Six RJ45 plugs in a row, 15.5 mm apart, have metal jackets that must be connected to a circuit board's ground and to a metal case. Depths are from the port face, heights from the module's middle.

Plugs are about 11.7 wide, centred 9.9 up, with bare metal on their sides from 1.7 to 4.2 deep. The space in front of the plastic jack runs from 1.2 to 1.6 deep. Between ports the jack offers five pockets, 1.85 wide and 1 high, 13.1 up, ending 5 deep. The jack is 93 wide, and each port widens to 13.4 from 7.9 to 11.9 up, as far as 11 deep, which leaves room for springs beside the plug.

The board lies 1.0 to 2.2 up, with 1.6 ground holes 46.7 each side, 5.8 deep. The case's end walls are 48.7 out. It must last 750 matings. 80,000 pieces a year.

The 0.4 mm space in front of the jack sets the stock: brass strip, 0.2 thick, rolled hard for spring, tinned for soldering, and made in a progressive die.

Each port gets two fingers, 3 wide. They lean in to a crown 3.9 deep, inside the plug's bare zone, and flare out again at the tip. The crowns stand 11.4 apart, so an 11.7 plug bends each by about 0.15.

Neighbouring fingers share an upright 2 mm wide, which would twist when only one of its ports is plugged. So each of the five inner uprights is folded back at the top into an anchor that bites 0.15 into its pocket.

The ends fold back as wings. Each has a foot, 1.4 wide, for the board's 1.6 hole, and a leaf that the case wall presses in by about 0.4. Finger force and wear are to be tested.

The model, in FreeCAD:

```python
"""Inner shield."""

import FreeCAD as App
import Part
from FreeCAD import Vector
from math import cos, hypot, radians, sin, tan

PORTS = 6
PORT_PITCH = 15.5
PORT_H = 6.8
FLOOR = 6.5
LAND = 0.3
TAIL_END = 0.5
SHIELD_Y, SHIELD_T, SHIELD_R, SHIELD_BAR, MULLION_W = 1.3, 0.2, 0.3, (2.7, 6.3), 2
FINGER_X, FINGER_Z, FINGER_W, FINGER_L, FINGER_ANGLE = 6.2, FLOOR + PORT_H / 2, 3, 2.5, 80.5  # the crown lies in the plug's shield zone to IEC 60603-7-1
FLARE_L, FLARE_ANGLE = 0.8, 25
ANCHOR_Z = 13.1
ANCHOR_END = 5
WING_X, WING_END, SLIT_Y, SLIT_W = 46.7, 7.5, 3.6, 0.7
LEAF_Y, LEAF_L, LEAF_ANGLE = 4, 4.2, 35
FOOT_Y, FOOT_W = 5.8, 1.4
SIDES = (1, -1)


def row(count, pitch):
    return [(i - (count - 1) / 2) * pitch for i in range(count)]


PORT_XS = row(PORTS, PORT_PITCH)
MULLION_XS = row(PORTS + 1, PORT_PITCH)
JACK_W = PORTS * PORT_PITCH


def bent(corners, bottom, height, thickness, radius):
    """A bent sheet, from the corners of its middle line."""
    points = [Vector(x, y, bottom) for x, y in corners]
    dirs = [(b - a).normalize() for a, b in zip(points, points[1:])]
    bends = [(radius + thickness / 2) * tan(a.getAngle(b) / 2) for a, b in zip(dirs, dirs[1:])]
    setbacks = [0, *bends, 0]
    there, back = [], []
    for i, d in enumerate(dirs):  # the straight legs on both faces of the sheet
        a, b = points[i] + d * setbacks[i], points[i + 1] - d * setbacks[i + 1]
        n = Vector(-d.y, d.x, 0) * (thickness / 2)
        if i:  # the bend before this leg
            inward = (d - dirs[i - 1]).normalize()
            centre = points[i] + inward * hypot(radius + thickness / 2, setbacks[i])
            for face, start in ((there, a + n), (back, a - n)):
                middle = centre - inward * start.distanceToPoint(centre)
                face.append(Part.Arc(face[-1].EndPoint, middle, start))
        there.append(Part.LineSegment(a + n, b + n))
        back.append(Part.LineSegment(a - n, b - n))

    first = Part.LineSegment(back[0].StartPoint, there[0].StartPoint)
    last = Part.LineSegment(there[-1].EndPoint, back[-1].EndPoint)
    section = Part.Wire([curve.toShape() for curve in [*there, last, *reversed(back), first]])
    return Part.Face(section).extrude(Vector(0, 0, height))


def step(start, length, angle):
    return start[0] + length * cos(radians(angle)), start[1] + length * sin(radians(angle))


y, low, high = SHIELD_Y + SHIELD_T / 2, *SHIELD_BAR
top = FINGER_Z + FINGER_W / 2

wings = [(-WING_X, WING_END), (-WING_X, y), (WING_X, y), (WING_X, WING_END)]
shield = bent(wings, low, high - low, SHIELD_T, SHIELD_R)
feet = [
    Part.makeBox(
        SHIELD_T, FOOT_W, low - TAIL_END, Vector(s * WING_X - SHIELD_T / 2, FOOT_Y - FOOT_W / 2, TAIL_END)
    )
    for s in SIDES
]
mullions = [
    Part.makeBox(MULLION_W, SHIELD_T, top - high, Vector(x - MULLION_W / 2, SHIELD_Y, high))
    for x in MULLION_XS[1:-1]
]
parts = feet + mullions

for x in MULLION_XS[1:-1]:  # anchors with a lead-in, whose two edges bite into the housing
    anchor = bent([(y, top), (y, ANCHOR_Z), (ANCHOR_END, ANCHOR_Z)], 0, MULLION_W, SHIELD_T, SHIELD_R)
    # stand the section up in the YZ plane
    anchor.Placement = App.Placement(Vector(x - MULLION_W / 2, 0, 0), App.Rotation(Vector(1, 1, 1), 120))
    tip_edges = [
        e
        for e in anchor.Edges
        if abs(e.CenterOfMass.y - ANCHOR_END) < 1e-4 and abs(e.CenterOfMass.z - ANCHOR_Z) < 1e-4
    ]
    parts.append(anchor.makeChamfer(LAND, tip_edges))

for s in SIDES:
    for x in PORT_XS:  # a finger presses on each side of a plug's jacket
        root = (x + s * FINGER_X, y)
        crown = step(root, FINGER_L, 90 + s * (90 - FINGER_ANGLE))
        tip = step(crown, FLARE_L, 90 + s * (90 - FINGER_ANGLE - FLARE_ANGLE))
        finger = [(x + s * (PORT_PITCH - MULLION_W) / 2, y), root, crown, tip]
        parts.append(bent(finger, FINGER_Z - FINGER_W / 2, FINGER_W, SHIELD_T, SHIELD_R))
    corner = [(s * (JACK_W - MULLION_W) / 2, y), (s * WING_X, y), (s * WING_X, SLIT_Y)]
    parts.append(bent(corner, high, top - high, SHIELD_T, SHIELD_R))
    leaf = [corner[-1], (s * WING_X, LEAF_Y), step((s * WING_X, LEAF_Y), LEAF_L, 90 - s * LEAF_ANGLE)]  # drawn free; the shell's wall presses it in
    parts.append(bent(leaf, high + SLIT_W, top - high - SLIT_W, SHIELD_T, SHIELD_R))

result = shield.multiFuse(parts).removeSplitter()
Part.show(result)
```
